Design the outer shell of a spring balancer that helps to hold up a robot's arm. Its two end pieces, both weldable steel, are fixed to it for good. Measured from the lower one's shoulder, the upper one's shoulder lies at 648 mm. Each has a short spigot of 193.85 mm that enters the shell.

A piston with a bought slit guide ring, 194 mm outside, slides in it on grease over a stroke of 309 mm, starting near the upper end. Compression springs of 188 mm outside diameter fill the space below the piston. They push the lower end piece away from the upper one with up to 13.4 kN, and the shell holds the two together.

Outside, the arm's casting passes 172 mm from the shell's axis. The hall is hosed down, and the balancer moves several times a minute through three shifts. One per robot, 1,000 a year.

The guide ring needs a smooth 194 mm bore, and everything else follows from the nearest tube. Cold-drawn cylinder tube in S355, 203.2 mm outside with a 4.76 mm wall, has a bore of 193.7 mm. Honing it to 194 H9 takes off only about 0.16 mm a side, so no boring is needed first.

The wall that remains is 4.6 mm. Under 13.4 kN it sees 13,400 / (π/4 × (203.2² − 194²)) = 4.7 MPa, so strength would allow much less. The thickness serves the welds at both ends and resists dents, which would jam the piston.

The tube is sawn square to 648 mm and has no other features. The bore runs straight through, so both spigots and the piston are centred by the same surface. The springs have 3 mm of room all round; squeezed at full stroke they grow by about 1.3 mm in diameter, which still leaves about 2 mm. The outside is painted after welding.

CAD program (build123d, mm):

```python
"""Balancer barrel."""

from build123d import *

BARREL_D = 203.2
BARREL_WALL = 4.76
BARREL_BORE = 194  # cylinder tube, cold-drawn to within 0.1 in its bore, then honed H9 and greased
BARREL_TOP = 925
BARREL_BOTTOM = 277
BARREL_TUBE = (BARREL_D, BARREL_WALL, BARREL_TOP - BARREL_BOTTOM)
bore = BARREL_BORE
outside = BARREL_D
length = BARREL_TUBE[2]

with BuildPart() as part:
    with BuildSketch():
        Circle(outside / 2)
        Circle(bore / 2, mode=Mode.SUBTRACT)
    extrude(amount=length)

result = part.part
```
